Needed: the innermost shaft of a robot forearm, driven directly by a servomotor and turning the tool through a gearbox in the wrist. 800 a year.

Datum: elbow axis, forward positive.

- The motor has a hollow, slit rotor, 12 mm bore, open at −225 and 33 mm deep, which a collar draws shut. Its keyway takes a 4 × 4 × 12 key centred at −247.
- At the front a wrist stub plugs in: 20 involute teeth of module 0.5 from 168 to 182, then a round pilot of 11.96 mm from 192 to 203.
- A needle bearing begins at 204; the shaft must end before it.
- The shaft runs inside a tube with an 18 mm bore that turns at another speed.
- Peak torque 7.5 N m, 4,300 rpm.
- There is no room for a bearing in between.
- The wrist must pull off without opening the motor.

With no bearing along the way, whirling decides the thickness. The 18 mm tube allows 16 mm with 1 mm of air all round. Over 425 mm between motor and mouth, a solid 16 mm steel shaft on two simple supports whirls at about 10,800 rpm, 2.5 times the top speed.

Bright C45 bar is turned to 11.98 mm at the rear for the rotor. The shoulder at −225 sets the depth, and the tail ends 2 mm short of the bore's floor. The keyed tail is the weakest place: counted as a 9.5 mm round, it sees 7,500 / 168 mm³ = 45 MPa.

The front is drilled 9 mm and broached over 14 mm. Ahead of the teeth, and in the 4 mm of chip room behind them, it is bored to 12 mm, which leaves a 2 mm wall. The plain bore ahead of the teeth rides on the stub's pilot for 6.5 mm. A 1 mm lead-in helps it find the stub. The mouth ends at 200, clear of the needle bearing, and the wrist simply slides out.

The part in CadQuery (millimetres):

```python
"""A6 drive shaft."""

import math
import cadquery as cq

EDGE = 0.5
CLOSE = 0.02  # play of a pilot that centres a gear, and of a bearing ring or hub that slides or is bonded
KEY_WIDTH, KEY_HEIGHT, KEY_LENGTH, KEY_DEPTH = 4, 4, 12, 2.5
SHAFT_D = 16
REACH = 15
MOTOR_BORE = 12
MODULE = 0.5
BACK_X = -225
MOTOR_PLATE_T = 15
TEETH = 20
PILOT = 12
LEAD = 1
TEETH_START = 168
TEETH_L = 14
RUN_OUT = 10
PILOT_L = 8
CHIP_ROOM = 4
START = -256
KEY_Z = -247


def polar(r, angle):
    return r * math.cos(math.radians(angle)), r * math.sin(math.radians(angle))


def evenly(count, first=0):
    return [first + k * 360 / count for k in range(count)]


def spun(*points):
    """A solid of revolution about z through (radius, z) points."""
    return cq.Workplane("XZ").polyline(points).close().revolve(360, (0, 0), (0, 1))


def broached_teeth():
    """Involute spur teeth of 20 degrees, one of them centred on x."""
    pitch, pressure = MODULE * TEETH / 2, math.radians(20)
    base, tip, root = pitch * math.cos(pressure), pitch + 1.25 * MODULE, pitch - MODULE

    def half_angle(r):
        roll = math.acos(min(base / r, 1))
        return math.degrees(math.pi * MODULE / (4 * pitch) + math.tan(pressure) - pressure - math.tan(roll) + roll)

    middle = (base + tip) / 2
    at_base, at_middle, at_tip = half_angle(base), half_angle(middle), half_angle(tip)
    outline = cq.Workplane("XY", origin=(0, 0, TEETH_START)).moveTo(*polar(root, -at_base))
    for a in evenly(TEETH):
        outline = (
            outline.lineTo(*polar(base, a - at_base))
            .threePointArc(polar(middle, a - at_middle), polar(tip, a - at_tip))
            .threePointArc(polar(tip, a), polar(tip, a + at_tip))
            .threePointArc(polar(middle, a + at_middle), polar(base, a + at_base))
            .lineTo(*polar(root, a + at_base))
            .threePointArc(polar(root, a + 180 / TEETH), polar(root, a + 360 / TEETH - at_base))
        )
    return outline.close().extrude(TEETH_L)


r, floor = PILOT / 2, TEETH_START - CHIP_ROOM
teeth_end = TEETH_START + TEETH_L
mouth = teeth_end + RUN_OUT + PILOT_L
journal_r, shaft_r = (MOTOR_BORE - CLOSE) / 2, SHAFT_D / 2
step = BACK_X - MOTOR_PLATE_T + REACH

shaft = spun(
    (0, START),
    (journal_r - EDGE, START),
    (journal_r, START + EDGE),
    (journal_r, step),
    (shaft_r - EDGE, step),
    (shaft_r, step + EDGE),
    (shaft_r, mouth - EDGE),
    (shaft_r - EDGE, mouth),
    (0, mouth),
)

keyway = (
    cq.Workplane(cq.Plane(origin=(journal_r - KEY_DEPTH, 0, KEY_Z), xDir=(0, 0, 1), normal=(1, 0, 0)))
    .slot2D(KEY_LENGTH, KEY_WIDTH)
    .extrude(KEY_HEIGHT)
)

pilot_bore = spun(
    (0, teeth_end),
    (r, teeth_end),
    (r, mouth - LEAD),
    (r + LEAD, mouth),
    (0, mouth),
)

# chip room behind the teeth, with the drill point below its floor
drill_r = MODULE * (TEETH - 2) / 2
chip_room = spun(
    (0, TEETH_START),
    (r, TEETH_START),
    (r, floor),
    (drill_r, floor),
    (drill_r, floor - 1),
    (0, floor - 1 - drill_r * math.tan(math.radians(20))),
)

result = shaft.cut(keyway).cut(pilot_bore).cut(chip_room).cut(broached_teeth())
```
